Two links rock a robot's wrist, and this part passes their pull into the plastic wrist body and carries one of the wrist's two pivots. Datum: the body's flat round pad, 46 mm across, centred on the pivot axis. The pad has two M3 inserts 18 mm from the axis, one toward the arm and one opposite, and two 5 mm holes on the same radius, 50 degrees either side of the arm's direction. The links turn there on 5 mm steel pins, and run between 4 and 9.8 mm above the pad. The pivot's bearing, 5 x 13 x 4 mm, has its inner ring at 10.5 mm, on a pressed 5 mm pin. Torque peaks at 12 N m, which can put about 1,000 N on one pin. We need 150 a year, as light as practical.

A pin loaded with 1,000 N would work loose in plastic, so this is aluminium 7075-T6, turned from bar in one piece with its holes drilled and reamed.

The plate covers the pad at 46 mm across and is 4 mm thick, up to the links' underside. A pin then bears 1,000 / (5 x 4) = 50 MPa on average. But the link pulls 4.9 mm above the plate's middle and tips the pin, so the hole's edge bears 50 x (1 + 6 x 4.9 / 4) = about 420 MPa. The commoner 6061-T6 yields in bearing at about 390 MPa, some 7% short, and torque peaks would work the pins loose in time. 7075-T6 yields at about 500 MPa even in tension, and higher in bearing, so it holds them at this thickness, for 0.6 g more. The pin holes go right through, so the same pins can reach into the pad and locate the lever. All three pin holes are 4.98 mm for a press fit.

A 10 mm boss rises in the middle for the pivot pin. Its last 0.5 mm is reduced to 7.4 mm, so that it touches only the bearing's inner ring. Two countersunk M3 lie flush under the links, and two 12 mm windows save weight.

The model, in build123d:

```python
"""Wrist lever. Takes the links' pull into the wrist body; its boss carries one of the wrist's pivots. z = 0 is the pad, and the arm lies toward -x."""

import math
from build123d import *

GAP = 0.5  # height of the boss's reduced end, which keeps the rest off the bearing's outer ring
TIGHT = 0.02  # on the diameter of a reamed or bored press fit
M3_CLEAR = 3.4
M3_SINK = 6.8
TOP_IN = -42.5
CRANK_R = 18
CRANK_SPREAD = 100
CRANK_D = 46
LEVER_Y = -32
LEVER_T = 4  # up to the links; so thin, it needs 7075-T6 to hold their pins
LEVER_BOSS_D = 10
LEVER_WINDOW_D, LEVER_WINDOW_R, LEVER_WINDOW_ANGLES = 12, 13.5, (-65, 65)  # they save weight
PIVOT_BEARING = (5, 13, 4)  # 695
DOWEL_HOLE = PIVOT_BEARING[0] - TIGHT
PIVOT_COLLAR = 7.4
CUT = Mode.SUBTRACT


def polar(r, angle):
    return r * math.cos(math.radians(angle)), r * math.sin(math.radians(angle))


def circle_of(pcd, count, first=0):
    return [polar(pcd / 2, first + 360 * k / count) for k in range(count)]


def start_plane(axis, a, b):
    return {"x": Plane.YZ.offset(min(a, b)), "y": Plane.XZ.offset(-max(a, b)), "z": Plane.XY.offset(min(a, b))}[axis]


def pull(sketch, axis, a, b, mode):
    extrude(sketch, amount=abs(b - a), dir=start_plane(axis, a, b).z_dir, mode=mode)


def boss(axis, d, a, b, at=((0, 0),), mode=Mode.ADD):
    """Cylinders along the axis from a to b."""
    with BuildSketch(start_plane(axis, a, b)) as s:
        with Locations(*at):
            Circle(d / 2)
    pull(s.sketch, axis, a, b, mode)


def bore(axis, d, a, b, at=((0, 0),)):
    boss(axis, d, a, b, at, CUT)


def turned(profile, at=Location(), mode=Mode.ADD):
    """A profile of (radius, z) revolved about the z of "at"."""
    with BuildSketch(Plane(at * Rot(90, 0, 0))) as s:
        Polygon(*profile, align=None)
    revolve(s.sketch, Axis(at.position, Plane(at).z_dir), mode=mode)


def countersunk(holes, bottom, top, at=Location()):
    """Holes along the z of "at" for M3 countersunk screws."""
    for spot in holes:
        turned([(0, bottom), (M3_CLEAR / 2, bottom), (M3_CLEAR / 2, top - (M3_SINK - M3_CLEAR) / 2), (M3_SINK / 2, top), (0, top)], at * Pos(*spot), CUT)


LEVER_H = LEVER_Y - TOP_IN
CRANK_PINS = [polar(CRANK_R, 180 + side * CRANK_SPREAD / 2) for side in (-1, 1)]
LEVER_HOLES = circle_of(2 * CRANK_R, 2)
LEVER_WINDOWS = [polar(LEVER_WINDOW_R, angle) for angle in LEVER_WINDOW_ANGLES]
LEVER_PROFILE = [(PIVOT_COLLAR / 2, LEVER_H), (PIVOT_COLLAR / 2, LEVER_H - GAP), (LEVER_BOSS_D / 2, LEVER_H - GAP), (LEVER_BOSS_D / 2, LEVER_T), (CRANK_D / 2, LEVER_T), (CRANK_D / 2, 0)]

with BuildPart() as p:
    turned([*LEVER_PROFILE, (0, 0), (0, LEVER_H)])
    bore("z", DOWEL_HOLE, 0, LEVER_H, [(0, 0), *CRANK_PINS])
    countersunk(LEVER_HOLES, 0, LEVER_T)
    bore("z", LEVER_WINDOW_D, 0, LEVER_T, LEVER_WINDOWS)

result = p.part
```
